Machine builders add limit sensors to a linear axis and move them along it until the travel is right. They need a small holder on the side of the rail.
- Rail: a T-slot runs the whole length of its side, 5.3 mm wide at the mouth, with lips 1.8 mm thick and 6.3 mm of depth. M5 slot nuts fit it.
- Sensor: held by two M3 screws, 7 mm apart across the slot.
- One screw should be enough to fix the holder, and it must not turn while that screw is tightened.
- Loads are negligible; indoor use.
- 800 a year.

One screw leaves a plate free to turn, so something else has to follow the slot. Here a tab at one end dips 2 mm into it. The tab is 4.6 mm wide in a 5.3 mm mouth, which slides freely. It sits at the far end from the screw that is used, so its play allows less than a degree of turn each way.

The plate is 28 x 13 x 3 mm. The sensor's two M3 threads are in its middle, 3.5 mm to each side of the slot's line; 3 mm of metal gives them six turns. There is a 5.3 mm hole 9 mm to each side of the middle.

For 800 a year with no load to speak of, a die or a mould isn't worth having. The part is milled from 6061-T6 flat bar in two set-ups and anodised.

The model, in OpenSCAD:

```openscad
// Sensor mount. Its tab dips into the T-slot and keeps it from turning.

$fn = 96;
eps = 0.01;

BEVEL = 0.4;  // on the edges of milled faces that show
MOUNT_L = 28;
MOUNT_W = 13;
MOUNT_T = 3;
MOUNT_CORNER = 1.5;
MOUNT_HOLE_X = 9;
MOUNT_HOLE_D = 5.3;
SENSOR_Y = 3.5;  // two M3 for a slot sensor of the EE-SX674 pattern
// the tab is milled, and square underneath
TAB_W = 4.6;
TAB_L = 4.8;
TAB_T = 2.5;
TAB_DIP = 2;
TAB_R = 4;
TAB_ROOT = 1.6;

TAB_END = MOUNT_L / 2 + TAB_L;
MOUNT_SCREWS = [for (x = [MOUNT_HOLE_X, -MOUNT_HOLE_X]) [x, 0]];
SENSOR_SCREWS = [for (y = [SENSOR_Y, -SENSOR_Y]) [0, y]];
ROOT_Y = TAB_W / 2 + TAB_ROOT;  // centre of the root fillet

// The plate, with its top edges bevelled.
module plate() {
    hull()
        for (x = [-1, 1], y = [-1, 1])
            translate([x * (MOUNT_L / 2 - MOUNT_CORNER), y * (MOUNT_W / 2 - MOUNT_CORNER), -MOUNT_T]) {
                cylinder(r = MOUNT_CORNER, h = 2 * MOUNT_T - BEVEL);
                translate([0, 0, 2 * MOUNT_T - BEVEL])
                    cylinder(r1 = MOUNT_CORNER, r2 = MOUNT_CORNER - BEVEL, h = BEVEL);
            }
}

// The room beside the tab: it rounds the root and widens at the top for the bevel.
module tab_relief() {
    hull()
        for (x = [MOUNT_L / 2 + TAB_ROOT, TAB_END + TAB_ROOT])
            translate([x, ROOT_Y, -MOUNT_T - eps])
                cylinder(r = TAB_ROOT, h = 2 * MOUNT_T + 2 * eps);
    hull()
        for (x = [MOUNT_L / 2 + TAB_ROOT, TAB_END + TAB_ROOT])
            translate([x, ROOT_Y, MOUNT_T - BEVEL])
                cylinder(r1 = TAB_ROOT, r2 = TAB_ROOT + BEVEL + eps, h = BEVEL + eps);
}

module tab() {
    difference() {
        translate([0, -ROOT_Y, -MOUNT_T])
            cube([TAB_END + eps, 2 * ROOT_Y, 2 * MOUNT_T]);
        tab_relief();
        mirror([0, 1, 0]) tab_relief();
    }
}

// Seen from the side, x along and z up.
module side() {
    polygon(concat(
        [
            [-MOUNT_L / 2 - eps, 0],
            [TAB_END - TAB_T, 0],
            [TAB_END - TAB_T, -TAB_DIP],
            [TAB_END, -TAB_DIP]
        ],
        [for (i = [0 : $fn / 4])
            [TAB_END - TAB_R + TAB_R * cos(i * 360 / $fn), MOUNT_T - TAB_R + TAB_R * sin(i * 360 / $fn)]],
        [
            [TAB_END - TAB_R, MOUNT_T + eps],
            [-MOUNT_L / 2 - eps, MOUNT_T + eps]
        ]
    ));
}

module hole(d) {
    translate([0, 0, -eps])
        cylinder(d = d, h = MOUNT_T + 2 * eps);
}

difference() {
    intersection() {
        union() {
            plate();
            tab();
        }
        rotate([90, 0, 0])
            linear_extrude(MOUNT_W + 2 * eps, center = true)
                side();
    }
    for (p = MOUNT_SCREWS)
        translate(p) hole(MOUNT_HOLE_D);
    for (p = SENSOR_SCREWS)
        translate(p) hole(3);
}
```
